The last gear of a steering servo also carries the horn. Heights are from its underside.

- Driving pinion: 9 teeth, module 0.4, 20 degrees, shift +0.15, from -0.8 to 3.1 mm, centres 7.0 mm; ratio 26 to 9.
- Bush: 6.0 mm bore, from 3.4 to 5.2 mm; its lower end takes pulls on the horn. The cover's ceiling is at 3.3 mm.
- Horn: 44 teeth, module 0.13, 30 degrees, 5.9 mm across, tip at 9.0 mm; M2.5 screw.
- Steel shaft: 1.77 mm, enters 3.2 mm from below and must hold.
- Stop pin: 0.8 mm, 4 mm long, 4.0 mm from the axis, standing to 4.3 mm. At neutral it points 149 degrees away from the pinion.

The gear turns 100 degrees each way. A jam brings 0.32 N m, with 32 N sideways on the horn. 200,000 a year.

Wheel, journal and spline are one piece of brass, so no joint lies between tooth and horn. In a jam the teeth take 0.32 N m / 5.2 mm = 62 N, about 190 MPa over their 2.75 mm at the tips, which brass carries and nylon would not.

It is turned from bar. The wheel has 26 teeth, 3.0 mm wide. The journal is 5.97 mm, for 0.03 mm of play, and a 6.6 mm shoulder under it meets the bush when the horn is pulled, before the wheel can reach the ceiling.

Above the journal a neck of 5.2 mm lies below the spline's 5.3 mm roots, so the spline's rotary broach runs out there. The horn's thread is 4.5 mm deep.

The shaft's seat is reamed to 1.75 mm, 0.02 mm tight. The stop pin's hole leaves little metal under the roots, so it stands behind a tooth. That tooth never comes nearer to the mesh than 49 degrees, and never carries load.

The part in FreeCAD (millimetres):

```python
"""Output gear."""

import FreeCAD as App
import Part
from FreeCAD import Vector
from math import acos, cos, pi, radians, sin, tan

THIN_LEAD_IN = 0.2
PRESS = 0.02  # ground steel in a reamed bore
PIN_PRESS = 0.01  # the stop pin's hole is this much under the pin's nominal diameter
RUN = 0.03


class Gear:
    """Involute teeth, and the heights of their two faces above the servo's foot. The part itself is drawn from the wheel's underside."""

    def __init__(self, module, teeth, shift, low, high, thinning=0.06, pressure_angle=20):
        self.module = module
        self.teeth = teeth
        self.shift = shift
        self.low = low
        self.high = high
        self.thinning = thinning  # of a module, for backlash
        self.pressure_angle = pressure_angle

    @property
    def tip_d(self):
        return self.module * (self.teeth + 2 + 2 * self.shift)

    @property
    def root_d(self):
        return self.module * (self.teeth - 2.5 + 2 * self.shift)

    @property
    def width(self):
        return self.high - self.low

    @property
    def backlash(self):
        return self.thinning * self.module


CLOSE = 0.03
OUTPUT_WHEEL = Gear(0.4, 26, -0.15, 24.8, 27.8, CLOSE)
SPLINE = Gear(0.13, 44, -0.3, 30.3, 33.8, pressure_angle=30)  # takes a 44-tooth servo horn; it runs out in the middle of the neck
EDGE = 0.1
TOOTH_CHAMFER, SPLINE_CHAMFER = 0.25, 0.35
SHOULDER_D, SHOULDER_H = 6.6, 0.2
BUSH_BORE = 6
JOURNAL_D = BUSH_BORE - RUN
NECK_D, NECK_R = 5.2, 0.5
HORN_THREAD, HORN_PITCH, HORN_SINK = 2.5, 0.45, 0.1  # M2.5 horn screw
HORN_THREAD_L, HORN_DRILL_L = 4.5, 5.2
STOP_PIN_D = 0.8
STOP_R = 4
STOP_TOOTH = 11
STOP_ANGLE = STOP_TOOTH * 360 / OUTPUT_WHEEL.teeth
SECOND_BORE = 1.8
SHAFT_D = SECOND_BORE - RUN
SHAFT_SEAT = SHAFT_D - PRESS


def toothed(gear):
    """The outline of a gear, with a tooth on +x. Flanks run radially under the base circle."""
    alpha = radians(gear.pressure_angle)
    pitch_r = gear.module * gear.teeth / 2
    base_r, root_r, tip_r = pitch_r * cos(alpha), gear.root_d / 2, gear.tip_d / 2
    thickness = gear.module * (pi / 2 + 2 * gear.shift * tan(alpha)) - gear.backlash
    start_r = max(base_r, root_r)
    middle_r = (start_r + tip_r) / 2

    def polar(r, angle):
        return Vector(r * cos(angle), r * sin(angle), 0)

    def flank(r, side, turn):
        roll = acos(min(base_r / r, 1))
        angle = turn + side * (thickness / (2 * pitch_r) + tan(alpha) - alpha - tan(roll) + roll)
        return polar(r, angle)

    step = 2 * pi / gear.teeth
    edges = []
    for turn in (k * step for k in range(gear.teeth)):
        if start_r > root_r:
            edges.append(Part.LineSegment(flank(root_r, -1, turn), flank(start_r, -1, turn)).toShape())
        edges.append(Part.Arc(*[flank(r, -1, turn) for r in (start_r, middle_r, tip_r)]).toShape())
        edges.append(Part.Arc(flank(tip_r, -1, turn), polar(tip_r, turn), flank(tip_r, 1, turn)).toShape())
        edges.append(Part.Arc(*[flank(r, 1, turn) for r in (tip_r, middle_r, start_r)]).toShape())
        if start_r > root_r:
            edges.append(Part.LineSegment(flank(start_r, 1, turn), flank(root_r, 1, turn)).toShape())
        edges.append(Part.Arc(flank(root_r, 1, turn), polar(root_r, turn + step / 2), flank(root_r, -1, turn + step)).toShape())
    return Part.Face(Part.Wire(edges))


def output_profile():
    """Radius and height along the output gear's turned blank, from the spline's tip down to its underside, before the neck is cut."""
    face, tip_r, spline_r = OUTPUT_WHEEL.width, OUTPUT_WHEEL.tip_d / 2, SPLINE.tip_d / 2
    neck, top = (z - OUTPUT_WHEEL.low for z in (SPLINE.low, SPLINE.high))
    return [
        (spline_r - SPLINE_CHAMFER, top), (spline_r, top - SPLINE_CHAMFER), (spline_r, neck + EDGE),
        (JOURNAL_D / 2, neck), (JOURNAL_D / 2, face + SHOULDER_H),
        (SHOULDER_D / 2, face + SHOULDER_H), (SHOULDER_D / 2 + SHOULDER_H, face),
        (tip_r - 2 * TOOTH_CHAMFER, face), (tip_r, face - TOOTH_CHAMFER), (tip_r, 0),
    ]


top = SPLINE.high - OUTPUT_WHEEL.low
tap_drill = HORN_THREAD - HORN_PITCH

points = [(0, 0), *reversed(output_profile()), (0, top), (0, 0)]
profile = Part.Face(Part.makePolygon([Vector(r, 0, z) for r, z in points]))
gear = profile.revolve(Vector(0, 0, 0), Vector(0, 0, 1), 360)
gear = gear.cut(Part.makeTorus(NECK_D / 2 + NECK_R, NECK_R, Vector(0, 0, SPLINE.low - OUTPUT_WHEEL.low)))
# the blank's seam lies in a tooth gap of both the wheel and the spline
gear = gear.rotated(Vector(0, 0, 0), Vector(0, 0, 1), 2.5 * 360 / SPLINE.teeth)

for teeth in (OUTPUT_WHEEL, SPLINE):
    base = Vector(0, 0, teeth.low - OUTPUT_WHEEL.low)
    ring = Part.makeCylinder(teeth.tip_d / 2 + 1, teeth.width, base)
    ring = ring.cut(toothed(teeth).translated(base).extrude(Vector(0, 0, teeth.width)))
    gear = gear.cut(ring)

stop_angle = radians(STOP_ANGLE)
for hole in (
    Part.makeCylinder(HORN_THREAD / 2, HORN_THREAD_L, Vector(0, 0, top - HORN_THREAD_L)),
    Part.makeCone(HORN_THREAD / 2, HORN_THREAD / 2 + HORN_SINK, HORN_SINK, Vector(0, 0, top - HORN_SINK)),
    Part.makeCylinder(tap_drill / 2, HORN_DRILL_L, Vector(0, 0, top - HORN_DRILL_L)),
    # reamed seats for the output shaft and the stop pin
    Part.makeCylinder(SHAFT_SEAT / 2, top),
    Part.makeCone(SHAFT_SEAT / 2 + THIN_LEAD_IN, SHAFT_SEAT / 2, THIN_LEAD_IN),
    Part.makeCylinder((STOP_PIN_D - PIN_PRESS) / 2, top, Vector(STOP_R * cos(stop_angle), STOP_R * sin(stop_angle), 0)),
):
    gear = gear.cut(hole)

result = gear
Part.show(result)
```
